This is the rear half of a toy robot's teal right upper arm, which joins shoulder to hand at a fixed bend. Positions in mm: X to the robot's left from its middle, Y up from the floor, seam at Z 0, this half behind it.
- Front half: spigot 3.8 across, 0.8 past the seam, drilled for a 2.3 screw, at (−65.5, 112.5).
- Shoulder: joint at (−55.5, 120.5). Its tenon points outward, 42° down.
- Hand: joint at (−71.5, 101.5). Its tenon points up, leaning 27° toward the body.
- Each half tenon is 9 wide and 4 deep; 2.55 past the joint it widens to a flange 12.2 wide, 5.6 deep and 2.4 thick.
- A child may pull on the hand at (−77, 91) with 90 N downward.
- The screw's head should face the rear.
- 100,000 a year.

Closing the two halves round both tenons fixes shoulder and hand with a single screw, placed between them. The arm is a barrel, 28 mm across at its belly, cut off square to each joint.

The end walls carry the load. At the shoulder joint the pull acts on a 21.5 mm lever, 1.9 N m, and the tenon's flange bears on the wall from inside. So these walls are 2.4 mm thick and the others 1.6 mm. Each has half an opening 9.2 mm wide, 0.1 mm clear of the tenon on either side.

A 7.2 mm tube runs from the seam to the rear. It has a socket for the front's spigot and a well that sinks the screw's head.

ABS suits the thin shell and the metallic paint. Everything draws one way, so a plain two-half mould does.

The model, in build123d:

```python
"""Right upper arm back."""

import math
from functools import cache
from build123d import *

FRONT = 1
BACK = -1
WALL = 1.6
DRAFT = 1
BOSS_DRAFT = 0.6
LEAD = 0.3
RELIEF = 0.5
FAR = 50  # past every wall
PILOT_D, CLEAR_D, BOSS_D, WELL_D, TUBE_D = 1.9, 2.5, 4.6, 4.9, 7.2
SPIGOT_D, SPIGOT_H, SEAT = 3.8, 0.8, 2.4
ELBOW = (65.5, 112.5)
BARREL, BARREL_R, BARREL_ARC, BARREL_HALF = Pos(*ELBOW) * Rot(Z=-52), 14, 23.5, 17
STRIP = [(67.8, 125.2, 0.6), (76.5, 121, 12), (79.5, 112.7, 0.6), (77.4, 111.7, 0.6), (74.5, 119.3, 10), (66.4, 123.3, 0.6)]
ARMPIT, WRIST = Pos(55.5, 120.5) * Rot(Z=-42), Pos(71.5, 101.5) * Rot(Z=117)  # X points into the upper arm
TENON_W = 9
TENON_H = 4
JOINT_WALL = 2.4
ARM_PILOT = 12


def tan(angle):
    return math.tan(math.radians(angle))


def oblong(x0, x1, y0, y1, radius=0):
    return [(x0, y0, radius), (x1, y0, radius), (x1, y1, radius), (x0, y1, radius)]


def outline(corners, z=0, grow=0):
    """A face at height z through corners (x, y) or (x, y, radius), set out by grow."""
    spots = [Vector(c[0], c[1], z) for c in corners]
    hand = math.copysign(1, sum(a.cross(b).Z for a, b in zip(spots, spots[1:] + spots[:1])))
    bends = []
    for k, here in enumerate(spots):
        before, after = (here - spots[k - 1]).normalized(), (spots[(k + 1) % len(spots)] - here).normalized()
        turn = hand * math.atan2(before.cross(after).Z, before.dot(after))
        out = (before + after).cross(Vector(0, 0, hand)).normalized()
        here += out * grow / math.cos(turn / 2)
        if len(corners[k]) > 2 and corners[k][2]:
            radius = math.copysign(max(corners[k][2] + grow * math.copysign(1, turn), 0.1), turn)
            leg = radius * math.tan(turn / 2)
            bends.append((here - before * leg, here - out * radius * (1 / math.cos(turn / 2) - 1), here + after * leg))
        else:
            bends.append((here,))
    edges = []
    for last, bend in zip(bends[-1:] + bends, bends):
        edges += [Edge.make_line(last[-1], bend[0])] + ([Edge.make_three_point_arc(*bend)] if len(bend) > 1 else [])
    return Face(Wire(edges))


def prism(corners, z0, z1, grow=0, draft=DRAFT):
    """An outline that has its size at z0 and narrows toward z1 by the draft; a negative draft widens it."""
    with BuildPart() as solid:
        loft([outline(corners, z0, grow), outline(corners, z1, grow - abs(z1 - z0) * tan(draft))], ruled=True)
    return solid.part


def turned(profile, at=(0, 0)):
    """A profile (radius, z) revolved about the upright through at."""
    with BuildPart() as solid:
        revolve(Plane.XZ * outline(profile), Axis.Z)
    return solid.part.moved(Pos(*at))


def post(d, at, tip, root, lead=0, draft=BOSS_DRAFT):
    """A round boss, peg or core pin: d across at its tip, with a lead-in, and thicker toward its root."""
    way, r = math.copysign(lead, root - tip), d / 2
    return turned([(0, tip), *([(r - lead, tip)] if lead else []), (r, tip + way), (r + abs(root - tip) * tan(draft), root), (0, root)], at)


def bore(d, at, mouth, floor, lead=LEAD, draft=0):
    """The room of a hole that is d across behind the lead-in at its mouth, and narrows by the draft."""
    way, r = math.copysign(1, floor - mouth), d / 2
    chamfered = [(r + lead + 0.1, mouth - 0.1 * way), (r, mouth + lead * way)] if lead else [(r, mouth - 0.1 * way)]
    return turned([(0, mouth - 0.1 * way), *chamfered, (r - abs(floor - mouth) * tan(draft), floor), (0, floor)], at)


def patch(skin, corners, side=1, grow=0, draft=0, reach=FAR):
    """What lies of a body within an outline."""
    with BuildPart() as solid:
        add(prism(corners, 0, side * reach, grow, draft))
        add(skin, mode=Mode.INTERSECT)
    return solid.part


def boss(at, side, tip=-1, d=BOSS_D):
    """A round boss that runs from its tip to the wall of a half shell."""
    return post(d, at, side * tip, side * FAR)


def spigot(at, side, meet=0):
    """The end of a screw boss, which enters the other half."""
    return post(SPIGOT_D, at, side * (meet - SPIGOT_H), side * (meet + 0.5), 0.2)


def pilot(at, side, depth, meet=0):
    return bore(PILOT_D, at, side * (meet - SPIGOT_H), side * depth, 0.2, BOSS_DRAFT)


def well(at, side, meet=0):
    """The socket on whose floor a spigot bears, the screw's clearance hole and the well for its head."""
    socket, deep, wide = SPIGOT_D / 2 + 0.1, SPIGOT_H, WELL_D / 2
    profile = [(0, -0.1), (socket + 0.3, -0.1), (socket, 0.2), (socket, deep), (CLEAR_D / 2, deep), (CLEAR_D / 2, SEAT), (wide, SEAT), (wide + FAR * tan(BOSS_DRAFT), FAR), (0, FAR)]
    return turned([(r, side * (meet + z)) for r, z in profile], at)


def beyond(joint, start, stop, side):
    """The slice between two planes across a joint of the arm."""
    return joint * prism(oblong(start, stop, -FAR, FAR), 0, side * 20)


def arm_boss(at, side):
    """The front half has a screw's boss, and the back half the tube for its well."""
    return boss(at, side, d=BOSS_D if side == FRONT else TUBE_D)


def arm_hole(at, side, depth):
    return pilot(at, side, depth) if side == FRONT else well(at, side)


def barrel(side, wall=0):
    end = BARREL_R - BARREL_ARC + math.sqrt((BARREL_ARC - wall) ** 2 - BARREL_HALF ** 2)
    with BuildPart() as solid:
        with BuildSketch():
            with BuildLine():
                belly = ThreePointArc((-BARREL_HALF, side * end), (0, side * (BARREL_R - wall)), (BARREL_HALF, side * end))
                Polyline(belly @ 1, (BARREL_HALF, 0), (-BARREL_HALF, 0), belly @ 0)
            make_face()
        revolve(axis=Axis.X, revolution_arc=180)
    return BARREL * solid.part


@cache
def upper_arm(side):
    with BuildPart() as half:
        add(barrel(side))
        if side == FRONT:
            add(patch(barrel(side, -RELIEF), STRIP))  # the raised strip along its outer side
        for joint in (ARMPIT, WRIST):
            add(beyond(joint, 0, FAR, side), mode=Mode.INTERSECT)
        with BuildPart(mode=Mode.SUBTRACT):
            add(barrel(side, WALL))
            for joint in (ARMPIT, WRIST):
                add(beyond(joint, JOINT_WALL, FAR, side), mode=Mode.INTERSECT)
            add(arm_boss(ELBOW, side), mode=Mode.SUBTRACT)
        mortise = prism(oblong(-1, JOINT_WALL + 1, -TENON_W / 2, TENON_W / 2), 0, side * (TENON_H + 0.05), 0.1)
        add([joint * mortise for joint in (ARMPIT, WRIST)], mode=Mode.SUBTRACT)
        if side == FRONT:
            add(spigot(ELBOW, side))
        add(arm_hole(ELBOW, side, ARM_PILOT), mode=Mode.SUBTRACT)
    return half.part


piece = upper_arm(BACK)
plane = Plane.YZ

with BuildPart() as other:
    mirror(piece, about=plane)

result = other.part
```
